We need the upright band between the base and the deck of a bench instrument, 3,000 a year. Sizes are in mm from the body's front left corner at table level.

- Base, top edge at height 36: 238 wide, 338 behind y = 146, 385 deep, with a 94 radius nose round (256, 146). Its corners have a radius of 9, and of 3 where the nose meets the straight sides. A tongue 1.1 thick stands 1.9 inside this outline, up to 38.5.
- Deck, lower edge at 112: the same outline, 1.3 smaller all round. Its inner rebate starts 1.7 from its outer face and is 2.8 high.
- Deck and base are screwed to each other and press on the wall.
- Rear sockets, as x and height: power 272, 49; USB 135, 157 and 179, 47.5; network 216, 51.5. Plug bodies measure 12 x 12, 16 x 9 and 17 x 17. Wider ones must still make contact, with at most 2 mm of wall in their way.
- The circuit board's edge stands at y = 381.
- Power rocker at x = 240, height 79: body 19 x 12.7, barbs 3.1 behind its flange.
- Wiped with 70% ethanol.

Deck and base already pull together, so the wall needs no screws of its own. It is a ring that they trap, with a lap joint at each edge. The lower rebate leaves 0.2 mm beside the base's tongue and 0.3 mm above it, so the wall bears on its edge and not on the tongue.

It is injection moulded in PC-ABS, 3 mm thick, which stands knocks from plugs. The sides lean in by 1° to leave the mould. Over 76 mm of height that makes the top 1.3 mm smaller all round, as the deck needs.

The socket windows leave 0.5 mm round the stated plug bodies. A wider body would stop against 3 mm of wall, so a recess 162 mm long is sunk round all the sockets. It leaves 1.5 to 1.9 mm.

The rocker's 19.2 x 13.1 mm cut-out lies above that recess, where the wall keeps its full 3 mm for the barbs to grip. One slide in the mould forms all the rear openings.

CAD program (CadQuery, mm):

```python
"""Wall."""

from math import radians, sqrt, tan
import cadquery as cq

WALL, DRAFT, LAP, LIP = 3, 1, 2.5, 1.1
FRONT_W, REAR_W, DEPTH, CORNER_R = 238, 338, 385, 9
CX, CY = 256, 146
NOSE_R = 94
BASE_Z = 36
TOP_Z = 112
LEAN = (TOP_Z - BASE_Z) * tan(radians(DRAFT))
BOARD = (100, 281, 42)
PORTS = {"DC": (172, 13, 13), "USB 1": (79, 17, 10), "USB 2": (57, 17, 10), "USB 3": (35, 17, 10), "LAN": (116, 18, 18)}
ROCKER = (240, DEPTH - 5, 79)


def plan(inset):
    """The housing seen from above: a box with a round nose at the right."""
    r = NOSE_R - inset
    front_x, rear_x, rear_y = FRONT_W - inset, REAR_W - inset, DEPTH - inset
    nose_start = (front_x, CY - sqrt(r**2 - (front_x - CX) ** 2))
    nose_end = (rear_x, CY + sqrt(r**2 - (rear_x - CX) ** 2))
    return (
        cq.Sketch()
        .segment((inset, inset), (front_x, inset))
        .segment((front_x, inset), nose_start)
        .arc(nose_start, (CX + r, CY), nose_end)
        .segment(nose_end, (rear_x, rear_y))
        .segment((rear_x, rear_y), (inset, rear_y))
        .close()
        .assemble()
        .vertices("not (<Y or >Y)")
        .fillet(3 + inset)
        .reset()
        .vertices("<Y or >Y")
        .fillet(CORNER_R - inset)
        .reset()
    )


def pull(sketch, root, tip, draft=0):
    """Extrudes a plan from the height root, narrowing to the height tip."""
    return cq.Workplane("XY", origin=(0, 0, root)).placeSketch(sketch).extrude(tip - root, taper=draft)


def wall_body(inset):
    return pull(plan(inset), BASE_Z, TOP_Z + (LAP if inset else 0), draft=DRAFT)


def rear_windows():
    """Room for the DC, USB-A and 8P8C plugs, and the rocker's cut-out"""
    windows = cq.Workplane("XZ", origin=ROCKER).rect(19.2, 13.1).extrude(-10)
    for x, w, h in PORTS.values():
        windows = windows.union(
            cq.Workplane("XZ", origin=(BOARD[0] + x, DEPTH - 5, BOARD[2] + 0.5 + h / 2))
            .rect(w, h)
            .extrude(-10)
            .edges("|Y")
            .fillet(1)
        )
    return windows


def port_recess():
    """The wall is sunk round the sockets, so that plugs wider than their windows still make contact"""
    return cq.Workplane("XY", origin=(BOARD[0] + 21, DEPTH - 1.6, BOARD[2] - 1.5)).box(162, 60, 22.5, centered=False)


result = (
    wall_body(0)
    .union(pull(plan(LEAN + WALL - LIP), TOP_Z, TOP_Z + LAP))
    .cut(wall_body(WALL))
    .cut(pull(plan(WALL - LIP - 0.2), BASE_Z, BASE_Z + LAP + 0.3))
    .cut(rear_windows())
    .cut(port_recess())
)
```
